An armoured toy robot needs the outer half of its right shin, in red, with a disc at the knee and a pad on the calf. Heights are from the ankle pin's centre, and widths from the leg's seam. A lever 3 mm thick runs up the seam with 5.45 mm holes at 24 and 56 mm; opposite them the inner half has 5.36 mm sockets, whose floors lie 2.6 mm beyond the seam, with holes for 2.6 by 8 mm tapping screws. A link 3 mm thick and 5 mm wide runs down through the shin to the foot, 13 mm behind the lever from middle to middle; it slides 1.3 mm each way along the lever and must stay free. The thigh, painted and fixed to the same lever, ends at 65 mm with its side 11 mm out, widening to 13 mm at 77. The foot's tower rocks 5.7 degrees each way on the pin; it is 5.5 mm high above it, reaches 13 mm forward and 21.5 back, and its sides stand about 9.55 mm out. The shin must steady thigh and foot against 1.9 N sideways at the floor, 30 mm below. Indoors; 100,000 a year.

The shell has to look like armour and stiffen the leg sideways, where a 3 mm lever is weak. At the thigh's end the side load makes only 1.9 × 95 = 180 N mm, so moulded ABS with a 1.3 mm wall is enough.

Two screw bosses of 5.2 mm cross the seam, pass through the lever's holes and stand in the inner half's sockets. They fix the shin to the lever and locate both halves. Small ribs brace them, and all stand over 7 mm clear of the link.

A socket at the top takes the thigh. Inside the knee disc, a rib 1 mm thick and 13 mm high follows the thigh's side with a gap of 0.05 mm, so the two stiffen each other almost at once. At the bottom an opening clears the rocking tower. Its side stands 9.75 mm from the seam and guides the tower with about 0.2 mm. The edges of both openings lean 3.5 degrees, so that the mould's halves shut cleanly there. Disc, pad and plates draw outward from the seam, and need no slides.

CAD program (CadQuery, mm):

```python
"""Right outer shin, built as the left one and mirrored at the end.
x = 0 is the leg's seam, y runs rearward and z up; the ankle pin's centre lies at y = -6, z = 30."""

import math
import cadquery as cq

SKIN = 1.3  # the shin's wall
RIB = 1
DRAFT = 1.5
RIB_DRAFT = 0.5
SHUT_OFF = 3.5  # the lean of a notch's edge, where the steel of cavity and core meets
ROOT = 0.4  # radius at the roots of ribs and bosses; walls meet inside with half their thickness
PAST = 12  # how far a half's solids reach beyond its parting before they are cut
HIP = (-6, 155)
PILOT = 2.1
BOSS_D = 5.2
SPIGOT = 1  # a boss enters the other half's well by this much
THIGH = [(162, -12.5, 12.5, 6.5, 3, 5), (152, -17.6, 15, 8.8, 3, 6), (141, -20.2, 16.8, 14, 5, 7.5), (129, -19.6, 16.5, 16, 6, 8),
         (119, -18, 15, 15.2, 5.5, 8), (107, -15.6, 13.1, 13, 4.5, 7), (95, -13.5, 12, 11, 4, 6)]
KNEE_SOCKET = [(11, -17.5, 115), (14.9, -11.5, 115), (14.9, 8.5, 115), (11, 14.7, 115), (8.3, -13.5, 94), (11.2, -9, 94), (11.2, 7.5, 94), (8.3, 12.1, 94)]
SHIN = [(102, -17.5, 15.5, 15, 5, 6), (91, -19, 17, 15.7, 6, 8), (78, -18.5, 19, 16.5, 6.5, 9),
        (64, -17, 19.5, 16.3, 6.5, 9), (50, -15.5, 17, 14.6, 5, 8), (38, -15, 15.5, 13.2, 4, 7)]
KNEE = (-4, 98.7)
KNEE_DISC = [(0, 5), (10.7, 6), (10.5, 15.5), (9.8, 16.8), (6.5, 19.6), (0, 19.9)]
KNEE_RIB, KNEE_RIB_GAP = (95.5, 108.5), 0.05  # from and to, along z: a rib in each knee disc holds the thigh's side, with room for its paint
CALF = (-1, 77.5)
CALF_PAD = [(0, 6), (12.7, 7), (12.3, 15.8), (10.5, 17.1), (9.5, 17.2), (8, 18.6, 3), (0, 19.2)]
KNEE_CAP = [(9, -19, 113.3), (9, -22, 111), (9.5, -22, 96), (9.5, -19.5, 86), (9.5, -10, 112), (10, -10, 86)]
KNEE_PAD = [(5.2, -24.5, 106), (6.3, -27.5, 95.5), (7, -25.5, 86), (8.7, -21, 91), (7, -19, 106.5), (7.5, -14, 84.2)]
KNEE_BACK = [(8, 19, 104), (8, 20.5, 97), (8, 18.5, 90), (8, 17, 106), (8.5, 7, 105), (8.5, 7, 90)]
KNEE_PLATE = [(11, -19.6, 94), (13.3, -16.5, 93), (10.5, -19, 73), (12.5, -16.3, 71.5), (9, -18.5, 70), (13, -12, 93), (12, -12, 71)]
SHIN_RIDGE = [(4.3, -20.2, 85), (5, -19.4, 72), (6, -17.3, 55), (5, -12, 85), (6.7, -12, 55)]
SHIN_PANEL = [(16.6, -7, 62.5), (16.6, 7, 62.5), (15, -5.5, 48), (15, 6, 48)]
ANKLE_GUARD = [(7.3, -11, 56.5), (7.3, -20, 56.3), (7.3, -25.5, 49.2), (7.3, -26.7, 44.5), (7.3, -25.5, 39.5), (7.3, -11, 38)]
CUFF = [(14, -21, 45.6), (14.6, -24, 38), (15.5, -6, 43), (15.8, 6, 44), (13, 18, 43.5),
        (17, -16, 35), (19, -8, 32.8), (18.3, 14, 32.5), (15, 21.5, 32.5), (15, -24, 34.6)]
CUFF_BAND = [(15, -25.3, 39.2), (16, -26.2, 34.2), (17.5, -18, 39), (18.3, -18, 33.3)]
ANKLE_BOLT = (-17, 41.5)
SHIN_SCREWS = [(HIP[0], 86), (HIP[0], 54)]
LEVER_T = 3
LEVER_SIDE = LEVER_T / 2 + 0.1
TOWER = (-10, 10, -19, 15.5, 2)
TOWER_GUIDE = 9.75  # the cuff guides the tower's sides


def turned(profile, at, wall=0):
    """A body of revolution along x from corners (radius, place along x) or (radius, place, corner radius), less wall all over."""
    points = [cq.Vector(p[0] or -wall, p[1]) for p in profile]
    corners = []
    for k, p in enumerate(points):
        a, b = (p - points[k - 1]).normalized(), (points[(k + 1) % len(points)] - p).normalized()
        turn = math.atan2(a.cross(b).z, a.dot(b))
        inward = cq.Vector(-a.y - b.y, a.x + b.x).normalized()
        p = p + inward * (wall / math.cos(turn / 2))
        if len(profile[k]) > 2:
            r = profile[k][2] - wall
            run = r * math.tan(turn / 2)
            corners.append([p - a * run, p + inward * (r * (1 / math.cos(turn / 2) - 1)), p + b * run])
        else:
            corners.append([p])
    plane = cq.Plane(origin=(0, *at), xDir=(0, 0.8, 0.6), normal=(0, 0.6, -0.8))
    section = cq.Workplane(plane).moveTo(corners[0][0].x, corners[0][0].y)
    for first, *arc in corners[1:]:
        section = section.lineTo(first.x, first.y)
        if arc:
            section = section.threePointArc(*arc)
    return section.close().revolve(360, (0, 0), (0, 1)).val()


def facets(points, wall=0, edge=0, draft=DRAFT, deep=None):
    """A convex piece of armour through the points, less wall all over, its edges rounded by edge.
    Its sides fall with draft to beyond the parting, or to deep under its lowest point."""
    points, pull, lean = [cq.Vector(*p) for p in points], cq.Vector(1, 0, 0), math.radians(draft)
    planes = [(pull * -1, deep - min(p.x for p in points) if deep else PAST + 2 * wall)]
    # the faces of the convex hull that look along the pull, and its sides
    for k, a in enumerate(points):
        for b in points[:k]:
            for c in [b + pull, *points]:
                across = (a - b).cross(c - b)
                if across.Length < 1e-6:
                    continue
                for way in (1, -1):
                    n = across.normalized() * way
                    if n.x < -1e-6 or any((p - a).dot(n) > 1e-6 for p in points):
                        continue
                    on = [p for p in points if abs((p - a).dot(n)) < 1e-5]
                    if n.x < math.sin(lean):
                        n = cq.Vector(0, n.y, n.z).normalized() * math.cos(lean) + pull * math.sin(lean)
                    if all((n - m).Length > 1e-5 for m, _ in planes):
                        planes.append((n, min(p.dot(n) for p in on)))
    faces, inset = [], max(wall, edge)
    for n, d in planes:
        plane = cq.Plane(origin=n * (d - inset), normal=n)
        ring = [plane.toWorldCoords(p) for p in ((-900, -900), (900, -900), (900, 900), (-900, 900))]
        for m, e in planes:
            if m is n:
                continue
            out = [(p, p.dot(m) - e + inset) for p in ring]
            ring = []
            for (a, s), (b, t) in zip(out, out[1:] + out[:1]):
                if s <= 0:
                    ring.append(a)
                if s * t < 0:
                    ring.append(a + (b - a) * (s / (s - t)))
        ring = [p for k, p in enumerate(ring) if (p - ring[k - 1]).Length > 1e-6]
        if len(ring) > 2:
            faces.append(cq.Face.makeFromWires(cq.Wire.makePolygon(ring, close=True)))
    block = cq.Solid.makeSolid(cq.Shell.makeShell(faces))
    if inset > wall:
        rounded = block.shell([], inset - wall, 1e-5)
        block = cq.Solid.makeSolid(max(rounded.Shells(), key=lambda s: s.Area()))
    return block


def limb(rows, wall=0, round_=0.6, past=5):
    """One half of a smooth limb along z, parted at x = 0, through rows (z, front, back, width, corner along x, corner along y) from the top down.
    round_ runs from 0, a flat chamfer, to 1, a full corner."""
    lean, wires = math.tan(math.radians(DRAFT)), []
    for k, (z, front, back, width, cx, cy) in enumerate(rows):
        a, b = rows[max(k - 1, 0)], rows[min(k + 1, len(rows) - 1)]
        front, back, width = [v + way * wall * math.hypot(1, (a[i] - b[i]) / (a[0] - b[0])) for i, v, way in ((1, front, 1), (2, back, -1), (3, width, -1))]
        cx, cy, end = cx - wall / 2, cy - wall / 2, (k == len(rows) - 1) - (k == 0)
        floor, crown = -past - wall, (front + back) / 2
        line = [(floor, front + floor * lean), (width - cx, front + (width - cx) * lean), (width - 0.4, front + cy),
                (width - 0.4, back - cy), (width - cx, back - (width - cx) * lean), (floor, back - floor * lean)]

        def corner(p, q, y):
            return ((p[0] + q[0]) / 2 * (1 - round_) + (width - 0.6) * round_, (p[1] + q[1]) / 2 * (1 - round_) + y * round_)

        spans = [line[:2], [line[1], corner(line[1], line[2], front + width * lean), line[2]], [line[2], (width + 0.4, crown), line[3]],
                 [line[3], corner(line[3], line[4], back - width * lean), line[4]], line[4:], [line[5], line[0]]]
        wires.append(cq.Wire.assembleEdges(
            [cq.Edge.makeBezier([cq.Vector(x, y, z + end * (wall + x * lean)) for x, y in span]) for span in spans]))
    return cq.Solid.makeLoft(wires)


def inside_corners(part, x, y, z):
    """The sharp inside edges of a part whose middles lie within those ranges (from, to)."""
    solid, corners = part.solids().val(), []
    for edge in solid.Edges():
        middle = edge.positionAt(0.5)
        if edge.Length() < 0.01 or not all(low <= c <= high for c, (low, high) in zip(middle.toTuple(), (x, y, z))):
            continue
        normals = [face.normalAt(middle) for face in edge.ancestors(solid, "Face").Faces()]
        if len(normals) == 2:
            a, b = normals
            if a.cross(b).Length > 0.7 and solid.isInside(middle + (a - b) * 0.01):
                corners.append(edge)
    return part.newObject(corners)


def boss(at, tip, root):
    """A screw boss as a tube: left standing in a shell's room, it is cored right down to its wall."""
    lean, floor = math.tan(math.radians(RIB_DRAFT)), root + 1
    post = turned([(0, tip), (BOSS_D / 2, tip), (BOSS_D / 2 + (root - tip) * lean, root), (0, root)], at)
    # cored hole with a lead-in
    pilot = turned([(0, tip - 0.2), (PILOT / 2 + 0.5, tip - 0.2), (PILOT / 2, tip + 0.3), (PILOT / 2 - (floor - tip) * lean, floor), (0, floor)], at)
    return post.cut(pilot)


def rib(y0, y1, z0, z1, tip, root, draft=RIB_DRAFT):
    """A rib of that size at its tip, growing toward its root."""
    growth = 2 * abs(root - tip) * math.tan(math.radians(draft))
    base = cq.Plane(origin=(root, (y0 + y1) / 2, (z0 + z1) / 2), xDir=(0, 1, 0), normal=(math.copysign(1, tip - root), 0, 0))
    return cq.Workplane(base).rect(y1 - y0 + growth, z1 - z0 + growth).extrude(abs(root - tip), taper=draft).val()


def deep_disc(profile, at, wall):
    """A round boss on the side of a limb's half, running in to the seam."""
    return turned([(0, -4 - 2 * wall), (profile[1][0] + 0.2, -4 - 2 * wall), *profile[2:]], at, wall)


def shin_body(wall):
    blocks = [deep_disc(KNEE_DISC, KNEE, wall), deep_disc(CALF_PAD, CALF, wall)]
    # outside, the edges have the radius given; in the room, the one that leaves half a wall in the corners
    blocks += [facets(points, wall, 1.5 * wall or edge)
               for points, edge in ((KNEE_CAP, 0.8), (KNEE_PAD, 0), (ANKLE_GUARD, 0.8), (CUFF, 0), (KNEE_BACK, 0))]
    return limb(SHIN, wall, 0.3).fuse(*blocks)


shell = cq.Workplane(obj=shin_body(0))
for points in (KNEE_PLATE, SHIN_RIDGE, CUFF_BAND):
    shell = shell.union(facets(points))
shell = shell.union(facets(SHIN_PANEL, draft=25, deep=1.3))
shell = shell.union(turned([(0, -1), (4, -1), (3.7, 17.6), (2.8, 18.6), (0, 18.8)], ANKLE_BOLT))
for y, z in ((20.3, 76), (20.5, 71), (20.4, 66), (20, 61)):  # ribs on the calf
    shell = shell.union(facets([(9, y, z), (9, y - 0.4, z - 3.2), (9.5, 14, z), (9.5, 14, z - 3.2)]))

# what the core takes out: the room and all beyond the parting, less the bosses and ribs
inside = [boss(at, -LEVER_SIDE - SPIGOT, 20) for at in SHIN_SCREWS]
inside += [rib(y - RIB / 2, y + RIB / 2, *sorted((z + way * 2, z + way * 5)), LEVER_SIDE, 20) for y, z in SHIN_SCREWS for way in (-1, 1)]
beyond = cq.Workplane("YZ").rect(800, 800).extrude(-60).val()
shell = shell.cut(shin_body(SKIN).fuse(beyond).cut(*inside))

# the socket that holds the thigh and the opening over the foot's tower
shell = shell.cut(facets(KNEE_SOCKET, draft=SHUT_OFF))
shell = shell.cut(rib(TOWER[2] - 1.2, TOWER[3] + 1.2, 29, 37.5, TOWER_GUIDE, -1, SHUT_OFF))

# its edge follows the thigh, so that the two halves of the shin keep the knee stiff sideways
knee_rib = (
    cq.Workplane(obj=rib(KNEE[0] - RIB / 2, KNEE[0] + RIB / 2, *KNEE_RIB, 10, 20))
    .intersect(cq.Workplane(obj=deep_disc(KNEE_DISC, KNEE, SKIN / 2)))
    .cut(limb(THIGH, -KNEE_RIB_GAP, 0.4))
)
shell = shell.union(knee_rib)
shell = inside_corners(shell, (14, 20), (KNEE[0] - RIB, KNEE[0] + RIB), (KNEE_RIB[0] - 1, KNEE_RIB[1])).fillet(ROOT)

result = shell.mirror("YZ")
```
